- Turns a gearmotor's rotation into the pull that closes a remote claw, and holds it without power.
- Datum: the seat of the lower thrust bearing; plus is toward the motor.
- Two thrust ball bearings, 10 × 18 × 5.5 mm: one from 0 to 5.5, one from 8.1 to 13.6. They take the thrust both ways.
- Motor: face at +18.5, shaft 6 mm down to +2.5, with a key 2 mm wide standing 0.8 mm proud. It may take no thrust. 110 rpm, 2 N m peak.
- Housing: hole of 11 mm from 0 to -2.5.
- Bronze nut, kept from turning: 16 mm of thread, cut to match, then an 11 mm bore. Its top face moves between -4.7 and -31. A rod in the bore rises to -46.5 at most.
- Pull 1,850 N; 26.3 mm of stroke in 8 s.
- Greased, -20 to 55 °C. 100 a year.

The stroke time asks for a lead of 26.3 / 8 × 60 / 110 = 1.8 mm. Tr10 × 2 gives that, fits the nut's bore, and has a lead angle of 4°, so it holds by friction alone. At 30% efficiency, 2 N m pulls about 1,880 N.

A collar, 17 mm across and 2.5 mm thick, lies between the two bearings with 0.1 mm of play and takes all thrust. The upper end is a socket that reaches down through the collar: the motor's shaft slides in a 6 mm bore with a keyway, and so passes torque but no push.

The thread runs to -46, which stays clear of the rod and covers nearly the whole nut when the claw is open. It ends in a relief of 7.4 mm, the weakest section: 1,850 / 43 = 43 MPa of pull. The bore stops above it.

Stainless 303 is turned, thread and lower journal in one chucking so that they run true; the keyway is spark-eroded, for it ends blind in the 6 mm bore, where a slotting tool has no room to run out.

CAD program (build123d, mm):

```python
"""Lead screw. z = 0 lies 8 mm below the seat of the lower thrust bearing; plus is toward the motor. Its collar lies between two thrust bearings. The motor's keyed shaft slides in it, and so takes torque but no thrust."""

import math
from build123d import *

CHAMBER_TOP, THRUST_Z, THRUST, SCREW_COLLAR, MOTOR_Z = 5.5, 8, (10, 18, 5.5), 2.5, 26.5  # CHAMBER_TOP: lower end of the housing's 11 mm hole, with room below it for the nut to run on while the shut claw takes up its load
RECESS_Z = THRUST_Z + 2 * THRUST[2] + SCREW_COLLAR
SHAFT_L = 16
GRIP_SHAFT_D = 6
SHAFT_KEY = (2, 0.8, 10)
SCREW_D = 10
SCREW_TIP = -38


def polar(r, angle):
    return r * math.cos(math.radians(angle)), r * math.sin(math.radians(angle))


def chamfered(points):
    """The corners (a, b) or (a, b, chamfer) of a closed outline, with the chamfers cut."""
    corners = []
    for before, (a, b, *cut), after in zip(points[-1:] + points[:-1], points, points[1:] + points[:1]):
        here = Vector(a, b)
        corners += [here + (Vector(*p[:2]) - here).normalized() * cut[0] for p in (before, after)] if cut else [here]
    return [(p.X, p.Y) for p in corners]


def half_section(*points, on=Plane.XZ):
    """The sketch of a turned shape, from its corners (diameter, z) or (diameter, z, chamfer)."""
    with BuildSketch(on) as sketch:
        with BuildLine():
            Polyline(*chamfered([(d / 2, *rest) for d, *rest in points]), close=True)
        make_face()
    return sketch.sketch


def outline(*spots, on=Plane.XY):
    """A sketch through spots, anticlockwise: a corner (x, y), a rounded corner (x, y, r), or a lobe ((x, y), r) round a centre; r < 0 is a bay."""
    lobes = [(Vector(*s[0]), s[1]) if isinstance(s[0], tuple) else (Vector(*s[:2]), 0) for s in spots]
    ways = [Vector(*polar(1, math.degrees(math.atan2((b - a).Y, (b - a).X) + math.asin((ra - rb) / (b - a).length)))) for (a, ra), (b, rb) in zip(lobes, lobes[1:] + lobes[:1])]
    arcs = []
    for spot, (centre, r), come, go in zip(spots, lobes, ways[-1:] + ways[:-1], ways):
        if r:
            arcs.append((centre + Vector(come.Y, -come.X) * r, centre + Vector(go.Y, -go.X) * r, come))
        else:
            back = spot[2] * math.tan(math.radians(come.get_angle(go)) / 2) if len(spot) == 3 else 0
            arcs.append((centre - come * back, centre + go * back, come))
    with BuildSketch(on) as sketch:
        with BuildLine():
            for (start, end, way), following in zip(arcs, arcs[1:] + arcs[:1]):
                if (end - start).length > 1e-6:
                    TangentArc(start, end, tangent=way)
                Line(end, following[0])
        make_face()
    return sketch.sketch


def oblong(x0, x1, y0, y1, r=0, on=Plane.XY):
    return outline((x0, y0, r), (x1, y0, r), (x1, y1, r), (x0, y1, r), on=on)


def level(z):
    return Plane.XY.offset(z)


def shaft_seat(d, start, end):
    """Corners of the reamed hole for a motor's shaft, from the drill's point to the mouth."""
    inward = math.copysign(1, end - start)
    return (0, end + inward * (0.6 + 0.3 * (d - 0.2))), (d - 0.2, end + inward * 0.6), (d - 0.2, end), (d, end), (d, start, 0.3)


COLLAR_Z, SCREW_COLLAR_D, SCREW_RELIEF_Z, SCREW_END = THRUST_Z + THRUST[2], 17, CHAMBER_TOP - 3, RECESS_Z - 0.5
SHAFT_FLOOR, SCREW_KEYWAY = MOTOR_Z - SHAFT_L - 1.5, (SHAFT_KEY[0] + 0.02, GRIP_SHAFT_D / 2 + 1, MOTOR_Z - SHAFT_L)

journal, (width, to, end) = SCREW_D - 0.02, SCREW_KEYWAY
with BuildPart() as part:
    revolve(half_section((0, SCREW_TIP), (SCREW_D, SCREW_TIP, 1.2), (SCREW_D, SCREW_RELIEF_Z), (7.4, SCREW_RELIEF_Z), (7.4, CHAMBER_TOP), (journal, CHAMBER_TOP), (journal, COLLAR_Z), (SCREW_COLLAR_D, COLLAR_Z),
                         (SCREW_COLLAR_D, COLLAR_Z + SCREW_COLLAR), (journal, COLLAR_Z + SCREW_COLLAR), (journal, SCREW_END, 0.3), *shaft_seat(GRIP_SHAFT_D, SCREW_END, SHAFT_FLOOR)[::-1]), Axis.Z)
    extrude(oblong(0, to, -width / 2, width / 2, on=level(end)), SCREW_END - end, mode=Mode.SUBTRACT)

result = part.part
```
